We need 150 a year of the top face of a travelling carriage, on which a welding robot's arm stands. Below it is a square welded riser, 388 mm outside with 9.53 mm walls; on top, the arm's foot has four 18 mm holes on a 300 mm square and is located by two 8 mm pins, at (−112, 155) and (112, −155) mm from the middle. The arm weighs about 155 kg and brings up to 3 kN m of overturning and 1.5 kN m of twist, and a grease plug in the middle of its foot has to be reached by hand from below.

The arm needs a flat, stiff seat, and welding to the riser will pull any plate out of true. So I cut a 400 mm square from S235 plate by laser, weld it on, and only then mill the top, to a finished 18 mm. It overhangs the riser by 6 mm all round, which leaves room for the fillet.

Four M16 threads go right through. If the load tips the arm across a diagonal of 424 mm, one screw takes 3 / 0.424 = 7.1 kN, well within an M16 in 18 mm of steel. The two pin holes are reamed to 7.98 mm, 12 mm deep, so the pins press in and stay with the deck when the arm is lifted off. A 220 mm window in the middle lets a hand and a key up to the grease plug, and leaves the metal round the screws whole.

The part in FreeCAD (millimetres):

```python
"""Deck."""

import math
import FreeCAD as App
import Part
from FreeCAD import Vector

POINT = 140


def grid_of(xs, ys, z=0):
    return [Vector(x, y, z) for x in xs for y in ys]


def both(size):
    return -size, size


def cutters(at, d, depth, through=False, reamed=False):
    """Drilled holes."""
    r, top = d / 2, 0.2
    drilled = depth + (0.5 if through else reamed)
    hole = Part.makeCylinder(r, top + drilled, Vector(0, 0, -drilled))
    if not through:
        tip = r / math.tan(math.radians(POINT / 2))
        hole = hole.fuse(Part.makeCone(0, r, tip, Vector(0, 0, -drilled - tip)))
    return [hole.translated(place) for place in at]


def plate(length, width, thickness, radius=3):
    """A flat blank on z = 0."""
    blank = Part.makeBox(length, width, thickness, Vector(-length / 2, -width / 2, 0))
    corners = [e for e in blank.Edges if e.BoundBox.ZLength > thickness / 2]
    return blank.makeFillet(radius, corners)


FOOT_HOLES = 300
BASE_PIN, BASE_PINS = (8, 24), grid_of(both(155), both(112))  # locating holes
DECK = 400
DECK_T = 18
DECK_WINDOW = 220
DECK_THREADS = cutters(grid_of(both(FOOT_HOLES / 2), both(FOOT_HOLES / 2), DECK_T), 16, DECK_T, through=True)
DECK_PIN_HOLES = cutters([Vector(at.y, -at.x, DECK_T) for at in BASE_PINS[::3]], BASE_PIN[0] - 0.02, BASE_PIN[1] / 2, reamed=True)
DECK_CUTS = DECK_THREADS + DECK_PIN_HOLES


def make_deck():
    deck = plate(DECK, DECK, DECK_T, radius=4)
    window = Part.makeCylinder(DECK_WINDOW / 2, DECK_T + 2, Vector(0, 0, -1))
    return deck.cut([window] + DECK_CUTS)


result = make_deck()
Part.show(result)
```
